A sprung contact leaf, 1.5 mm thick with a 4.2 mm hole, hangs from this pin under a steel hood, in the open air. Measured from the leaf's top face with the contact closed, the hood's bearing face is 19.5 mm up; it is a flat 20 mm across with a 9 mm hole, and the leaf must be stopped after sinking 8 mm, taken 5.5 mm beyond the pin's axis as seen from the leaf's fixed end, by when it has tilted about 5 degrees. A coil spring with a 26 mm bore surrounds the pin and pulls on it with about 47 N at the stop, only 1.4 mm is free beneath the leaf, and the yearly need is 30,000.

The length follows from the travel: 19.5 mm up to the hood plus 8 mm of sinking gives 27.5 mm under the head. I cold-head the pin from 304 stainless wire, which wastes little metal and needs no coating.

The shank is 6 mm thick, so it can tilt in the 9 mm hole as the leaf bends. The head is 11 mm across and 3.5 high, too wide for the hole; tilted with the leaf, it lands on its front edge, 5.5 mm out, where the 8 mm is taken; at the axis the leaf has then sunk about 7.5 mm. At the bottom a 4 mm tenon passes through the leaf and is peened to a 6 mm disc 1.2 mm thick, which stays inside the 1.4 mm free below. The shoulder above the tenon clamps the leaf against that disc. At 47 N the tenon's 12.6 mm² sees under 4 MPa of tension. Landing on the head's edge adds up to 47 × 5.5 = 259 N mm of bending, which is 41 MPa on the tenon's section modulus of 6.28 mm³. Together that is about 45 MPa, against a yield of about 200 MPa for 304, so the sizes come from handling and guiding, not from strength.

The part in build123d (millimetres):

```python
"""Guide pin."""

from build123d import *

MID_Z = 238
PAD_T = 10
INSERT_Z = 172
MOUTH_Z = 39
CAP_Z = 335
CAP_H = 21.6
STRIP_T = 1.5
HOOD_T = 2
DIMPLE_H = 3
LATCH = 1.6
BOSS_H = 2
GUIDE_D, GUIDE_HEAD, GUIDE_HEAD_H, TENON_D, PEEN_H, LEAF_TRAVEL = 6, 11, 3.5, 4, 1.2, 8
CONTACT_Z = MOUTH_Z + CAP_Z + CAP_H - LATCH - MID_Z - INSERT_Z  # the leaf's underside, around the raised dimple that the pin stands on
HOOD_Z = PAD_T / 2 + 2 * STRIP_T + HOOD_T
GUIDE_Z = CONTACT_Z + DIMPLE_H + STRIP_T
GUIDE_LENGTH = HOOD_Z - BOSS_H + LEAF_TRAVEL - GUIDE_Z
UP = (Align.CENTER, Align.CENTER, Align.MIN)
DOWN = (Align.CENTER, Align.CENTER, Align.MAX)

with BuildPart() as pin:
    Cylinder(GUIDE_D / 2, GUIDE_LENGTH, align=UP)
    with Locations((0, 0, GUIDE_LENGTH)):
        Cylinder(GUIDE_HEAD / 2, GUIDE_HEAD_H, align=UP)
    chamfer(pin.edges().sort_by(Axis.Z)[-1], 1)
    Cylinder(TENON_D / 2, STRIP_T, align=DOWN)
    with Locations((0, 0, -STRIP_T)):
        Cylinder(GUIDE_D / 2, PEEN_H, align=DOWN)

result = pin.part
```
